A robotic mower watches its path through this window in its nose.

- Seat: a round opening in a black polycarbonate panel 1.6 mm thick (1.7 mm measured level). It is 27 mm across at the front face and narrows to the rear by 28 degrees a side.
- Camera: looks level, while the panel leans 21 degrees. The lens is 8 mm across at its front, which is 5.5 mm behind the panel's face.
- Clear, undistorted area: at least 15 mm across.
- The nose brushes against hedges and walls, so the viewing area must not take the rubbing.
- Behind the panel it must stay dry under a hose (IP55).
- At most 2 mm may stand proud of the panel.
- One for each mower, 20,000 a year.

Optical quality and scratches settle the shape. The middle is a flat, parallel pane 1.4 mm thick and 16.8 mm across, which a level view crosses at a slant without distortion. Round it a ring stands 1.2 mm proud of the panel. The pane lies 1.5 mm below the ring's crest, so a wall or a twig rubs on the ring first. The ring's inner flank slopes outward to keep out of the picture.

The rim follows the seat's 28-degree taper with 0.1 mm of room for adhesive. The window drops in from the front. Pushed right home it would centre itself on the taper, but sink 0.2 mm and leave no room for adhesive, so a jig on the panel holds the ring in the middle of the seat and 1.2 mm proud until the bond has set. A push from outside presses it into its seat, and the bond closes the joint against water.

I mould it in clear polycarbonate, which survives knocks that would crack acrylic, in a polished tool. The mould parts at the widest edge and the gate sits just in front of it, on the ring's outer flank, where its stub clears the seat. Neither marks the viewing area. A weld line still may: the ring is 2.9 mm thick, twice the pane, so the melt can run round it and close in the middle. Short shots from the new tool must show that the melt crosses the pane first. If it doesn't, the mould is cut deeper to make the pane 1 mm thicker at the rear, where the camera leaves room.

The part in build123d (millimetres):

```python
"""Camera window."""

import math
from build123d import *

DRAFT = 0.7
NOSE_WALL = 1.7
CAMERA_RING = 27


def lean(height, draft=DRAFT):
    return abs(height) * math.tan(math.radians(draft))


def outline(corners, z=0.0, grow=0.0):
    """A wire through counter-clockwise corners (x, y, radius), moved outward by grow."""
    points, turns = [Vector(c[0], c[1], z) for c in corners], []
    for k, corner in enumerate(corners):
        u, v = (points[k] - points[k - 1]).normalized(), (points[(k + 1) % len(points)] - points[k]).normalized()
        angle = math.atan2(u.cross(v).Z, u.dot(v))
        tip = points[k] + (u + v).cross(Vector(0, 0, 1)) * (grow / (1 + u.dot(v)))
        radius = max(corner[2] + grow * math.copysign(1, angle), 0.2) if corner[2:] and corner[2] else 0
        reach = radius * abs(math.tan(angle / 2))
        turns.append((tip - u * reach, u, tip + v * reach))
    edges = []
    for (start, way, end), following in zip(turns, turns[1:] + turns[:1]):
        if (end - start).length > 1e-6:
            edges.append(Edge.make_tangent_arc(start, way, end))
        if (following[0] - end).length > 1e-6:
            edges.append(Edge.make_line(end, following[0]))
    return Wire(edges)


class Turned(BasePartObject):
    """A profile of (r, z) or (r, z, radius) revolved about the sketch plane's normal."""

    def __init__(self, profile, on=Plane.XY, mode=Mode.ADD):
        super().__init__(on * Solid.revolve(Face(Plane.XZ * outline(profile)), 360, Axis.Z), mode=mode)


WINDOW_TAPER = 28  # more than the panel's lean, so that the seat leaves the panel's mould

r = CAMERA_RING / 2 - 0.1
with BuildPart() as window:
    Turned([(0, -NOSE_WALL), (r - lean(NOSE_WALL, WINDOW_TAPER), -NOSE_WALL), (r, 0), (r - 0.6, 1.2), (r - 3.6, 1.2), (r - 5, -0.3), (0, -0.3)])

result = window.part
```
